- A servo motor's shaft, driving a gear wheel directly. Positions along it are from the motor's mounting face, positive to the rear.
- Pinion, -82 to -67: 10 teeth, normal module 1.25, 20° pressure angle, 20° left-hand helix, shift +0.75, 17 over the tips.
- Peak tooth load, reversing: 2,030 N tangential, 790 radial, 740 axial; 13.5 N m. Top speed 4,000 rpm.
- Oil seal for a 20 mm shaft, -51 to -44.
- Bearings: bore 25, -39 to -27; bore 15, 71.1 to 87, which takes the thrust.
- Rotor core and end rings, -8 to 58.7, punched bore 25 ±0.03, pressed on.
- Brake hub: bore 15, key 5 x 5 x 16, 87 to 116.4, with a circlip behind.
- Resolver rotor: bore 12, key 3 x 3 x 10, 123 to 145, held by an M5 end screw.
- 3,000 a year.

The pinion's root is only 12 across, too little to bore for a separate shaft, so the teeth are hobbed on the shaft itself. 16MnCr5 gives hard flanks and a tough core; the case is 0.25 deep because the tips are narrow. The bar is turned, hobbed, hardened and then ground on its seats. That takes a centre at each end. A plain M5 hole would give the tail none, so its mouth has a 60° countersink, 8 across; this takes 2.6 of the 14 deep thread and leaves 11.4 for the end screw.

The danger lies just behind the teeth. There the shaft swells on a 23 mm arc, the hob's own run-out, and then a short cone up to the 20 mm seal land. At 12.6 across, 2,180 N acting 12.9 away gives 143 MPa. In the worse direction the 740 N axial load, 6.65 off the axis, raises the bending to 154 and adds 6 of pull; with 34 of shear from the 13.5 N m, that makes 171 MPa equivalent. Hardened 16MnCr5 stands about 500 in reversed bending, so the neck holds.

A 30 mm collar separates front bearing and rotor and is the stop for both. The core's seat is 25.06, so the loosest punched bore still grips. Diameters then step down to 20, 15 and 12, so rear bearing, brake hub and resolver go on from behind. The tail ends at 144, 1 short of the resolver's rotor, so the end screw clamps the rotor and not the shaft.

The model, in FreeCAD:

```python
"""Shaft."""

import FreeCAD as App
import Part
from FreeCAD import Vector
from math import acos, atan, cos, degrees, pi, radians, sin, tan

PITCH = {3: 0.5, 4: 0.7, 5: 0.8, 20: 1.5}
LEAD_IN = 0.5
SEAL_BORE = 20
SPRING_X = -42
SPRING_H = 3
FRONT_BEARING = (25, 47, 12, 32)  # 6005, floating; it passes through the stator's bore
REAR_BEARING = (15, 35, 15.9, 21.4)  # 3202, fixed; its two rows hold the rotor within 0.03 each way under the pinion's thrust of 740 N
HUB_X = 87  # the fixed bearing's rear face
FRONT_BEARING_X, REAR_BEARING_X = SPRING_X + SPRING_H, HUB_X - REAR_BEARING[2]
SEAT_OVER = 0.01  # k5 journals, H7 bores
STATOR_X = -3
SHEET = 0.35
SHEETS = 162
STACK = SHEETS * SHEET
CORE_BORE = 25
CORE_FIT = 0.06
BALANCE_T = 5
TEETH, MODULE, HELIX, PRESSURE_ANGLE = 10, 1.25, -20, 20  # left hand
SHIFT = 0.75
PINION_X, PINION_L, PINION_D, PINION_CHAMFER = -82, 15, 17, 0.8
BACKLASH = 0.08  # allows for the quench, since the teeth aren't honed after it
CENTRE_D, TAIL_CENTRE_D = 4, 8  # the 60 degree centres are for hobbing and grinding; the tail's is the mouth of its M5 hole
CENTRE_DEPTH = CENTRE_D / 2 / tan(radians(30))
TAIL_CENTRE_DEPTH = TAIL_CENTRE_D / 2 / tan(radians(30))  # to the cone's point, which lies within the M5 hole
NECK_D, NECK_ROUND, NECK_SWEEP, NECK_CONE = 12, 1.5, 23, 30  # from the teeth's root the shaft swells along the hob's own arc to the seal's land
NECK_X = PINION_X + PINION_L + NECK_ROUND  # the hob's travel ends here
SWEEP_X = NECK_X + 0.2
SHAFT_COLLAR_D, SHAFT_WAIST_D = 30, 20
HUB_BORE, TAIL_D, TAIL_X, SHAFT_END_X, TAIL_DEPTH = 15, 12, 123, 144, 14
BRAKE_KEY, RESOLVER_KEY = (5, 16, 3, 104), (3, 10, 1.8, 130)  # DIN 6885 A: width, length, depth in the shaft, middle
CLIP_GROOVE_D, CLIP_GROOVE_W, CLIP_T = 14.3, 1.1, 1  # DIN 471
SHAFT_SEATS = (SEAL_BORE, FRONT_BEARING[0] + SEAT_OVER, CORE_BORE + CORE_FIT, REAR_BEARING[0] + SEAT_OVER, HUB_BORE - 0.02, TAIL_D - 0.02)  # ground
BRAKE_PILOT = 2  # the brake's pilot enters the bearing's seat
BRAKE_X = HUB_X + BRAKE_PILOT
BRAKE_L = 27
HUB_SHIM_T = 0.4
CLIP_X = BRAKE_X + BRAKE_L + HUB_SHIM_T  # the circlip lies against its groove's rear wall
CLIP_GROOVE_X = CLIP_X + CLIP_T - CLIP_GROOVE_W
ORIGIN, AXIS = Vector(0, 0, 0), Vector(0, 0, 1)


def polar(radius, angle):
    return Vector(radius * cos(radians(angle)), radius * sin(radians(angle)), 0)


def half_section(points):
    """A half section to revolve about Z. Points are (diameter, z) or (diameter, z, corner radius)."""
    corners = [Vector(p[0] / 2, 0, p[1]) for p in points]
    edges, last = [], corners[-1]
    for i, (p, corner) in enumerate(zip(points, corners)):
        if len(p) == 3:
            radius = p[2]
            back = (corners[i - 1] - corner).normalize()
            ahead = (corners[i + 1] - corner).normalize()
            half = back.getAngle(ahead) / 2
            start = corner + back * (radius / tan(half))
            end = corner + ahead * (radius / tan(half))
            middle = corner + (back + ahead).normalize() * (radius / sin(half) - radius)
            edges.append(Part.LineSegment(last, start).toShape())
            edges.append(Part.Arc(start, middle, end).toShape())
            last = end
        else:
            edges.append(Part.LineSegment(last, corner).toShape())
            last = corner
    return Part.Face(Part.Wire(edges))


def drilling(d, depth, thread=None, thread_depth=0):
    """What a drill takes out below z = 0, with its point; a thread is plain, at its major diameter."""
    mouth = [(thread, 0), (thread, -thread_depth), (d, -thread_depth)] if thread else [(d, 0)]
    section = half_section([(0, 0), *mouth, (d, -depth), (0, -depth - d / 2 * tan(radians(20)))])
    return section.revolve(ORIGIN, AXIS, 360)


def tapping(thread, depth):
    return drilling(thread - PITCH[thread], depth + 3 * PITCH[thread], thread, depth)


def shaft_section():
    """The shaft's outline from the pinion's tip to the tail, each seat with its lead-in."""
    (_, front, core, rear, hub, tail), c = SHAFT_SEATS, LEAD_IN
    teeth_end, collar, core_end = PINION_X + PINION_L, STATOR_X - BALANCE_T, STATOR_X + STACK + BALANCE_T + 2
    shoulder, groove_end = FRONT_BEARING_X + FRONT_BEARING[2], CLIP_GROOVE_X + CLIP_GROOVE_W
    cone = SWEEP_X + NECK_SWEEP * tan(radians(NECK_CONE / 2))
    land = cone + (SEAL_BORE - NECK_D) / 2 / tan(radians(NECK_CONE))
    return [(PINION_D - 2 * PINION_CHAMFER, PINION_X), (PINION_D, PINION_X + PINION_CHAMFER), (PINION_D, teeth_end - PINION_CHAMFER),
            (PINION_D - 2 * PINION_CHAMFER, teeth_end), (NECK_D, teeth_end, NECK_ROUND), (NECK_D, cone, NECK_SWEEP), (SEAL_BORE, land),
            (SEAL_BORE, FRONT_BEARING_X - 3.5), (front, FRONT_BEARING_X - 0.5), (front, shoulder),
            (SHAFT_COLLAR_D - 2 * c, shoulder), (SHAFT_COLLAR_D, shoulder + c), (SHAFT_COLLAR_D, collar), (core, collar), (core, core_end - 1),
            (core - 2 * c, core_end), (SHAFT_WAIST_D, core_end), (SHAFT_WAIST_D, REAR_BEARING_X), (rear, REAR_BEARING_X), (rear, HUB_X - 1.2),
            (hub, HUB_X - 0.2), (hub, CLIP_GROOVE_X), (CLIP_GROOVE_D, CLIP_GROOVE_X), (CLIP_GROOVE_D, groove_end), (hub, groove_end),
            (hub, TAIL_X - 0.3), (hub - 0.4, TAIL_X), (tail, TAIL_X), (tail, SHAFT_END_X - c), (tail - 2 * c, SHAFT_END_X)]


def pinion_outline():
    """The transverse section of the involute teeth, run out past the tips, and the lead of their helix."""
    helix = radians(HELIX)
    alpha = atan(tan(radians(PRESSURE_ANGLE)) / cos(helix))
    pitch = MODULE * TEETH / cos(helix) / 2
    base, root, tip = pitch * cos(alpha), pitch - MODULE * (1.25 - SHIFT), PINION_D / 2 + 0.05
    involute = lambda a: tan(a) - a
    half = lambda r: degrees((pi / 2 + 2 * SHIFT * tan(radians(PRESSURE_ANGLE))) / TEETH - BACKLASH / 2 / pitch + involute(alpha) - involute(acos(base / r)))
    radii = [base + 0.05 + (tip - base - 0.05) * k / 4 for k in range(5)]
    edges = []
    for tooth in range(TEETH):
        a, b = tooth * 360 / TEETH, (tooth + 1) * 360 / TEETH
        rising = [polar(r, a - half(r)) for r in radii]
        falling = [polar(r, a + half(r)) for r in radii[::-1]]
        for points in (rising, falling):
            flank = Part.BSplineCurve()
            flank.interpolate(points)
            edges.append(flank.toShape())
            if points is rising:
                edges.append(Part.LineSegment(rising[-1], falling[0]).toShape())
        edges.append(Part.Arc(falling[-1], polar(root, (a + b) / 2), polar(radii[0], b - half(radii[0]))).toShape())
    return Part.Wire(edges), 2 * pi * pitch / tan(abs(helix))


def make_teeth(length):
    """The twisted teeth, from z = 0 up."""
    outline, lead = pinion_outline()
    spine = Part.Wire([Part.makeLine(ORIGIN, Vector(0, 0, length))])
    guide = Part.Wire(Part.makeHelix(lead, length, 1, 0, HELIX < 0).Edges)
    sweep = Part.BRepOffsetAPI.MakePipeShell(spine)
    sweep.setAuxiliarySpine(guide, True, 0)
    sweep.add(outline)
    sweep.build()
    sweep.makeSolid()
    return sweep.shape()


def make_shaft():
    length = NECK_X - PINION_X
    gaps = Part.makeCylinder(PINION_D, length).cut(make_teeth(length))
    gaps.translate(Vector(0, 0, PINION_X))

    section = half_section([(0, PINION_X + CENTRE_DEPTH), (CENTRE_D, PINION_X), *shaft_section(),
                            (TAIL_CENTRE_D, SHAFT_END_X), (0, SHAFT_END_X - TAIL_CENTRE_DEPTH)])
    section.rotate(ORIGIN, AXIS, 0.3 * 360 / TEETH)  # the seam runs through a gap at both of the pinion's chamfers
    shaft = section.revolve(ORIGIN, AXIS, 360).cut(gaps)

    for seat, (width, length, depth, x) in ((HUB_BORE, BRAKE_KEY), (TAIL_D, RESOLVER_KEY)):
        y, r = seat / 2 - depth, width / 2
        low, high = x - length / 2 + r, x + length / 2 - r
        slot = Part.Wire([
            Part.LineSegment(Vector(-r, y, low), Vector(-r, y, high)).toShape(),
            Part.Arc(Vector(-r, y, high), Vector(0, y, high + r), Vector(r, y, high)).toShape(),
            Part.LineSegment(Vector(r, y, high), Vector(r, y, low)).toShape(),
            Part.Arc(Vector(r, y, low), Vector(0, y, low - r), Vector(-r, y, low)).toShape(),
        ])
        shaft = shaft.cut(Part.Face(slot).extrude(Vector(0, width, 0)))

    shaft = shaft.cut(tapping(5, TAIL_DEPTH).translated(Vector(0, 0, SHAFT_END_X)))
    return shaft.removeSplitter()


result = make_shaft()
Part.show(result)
```
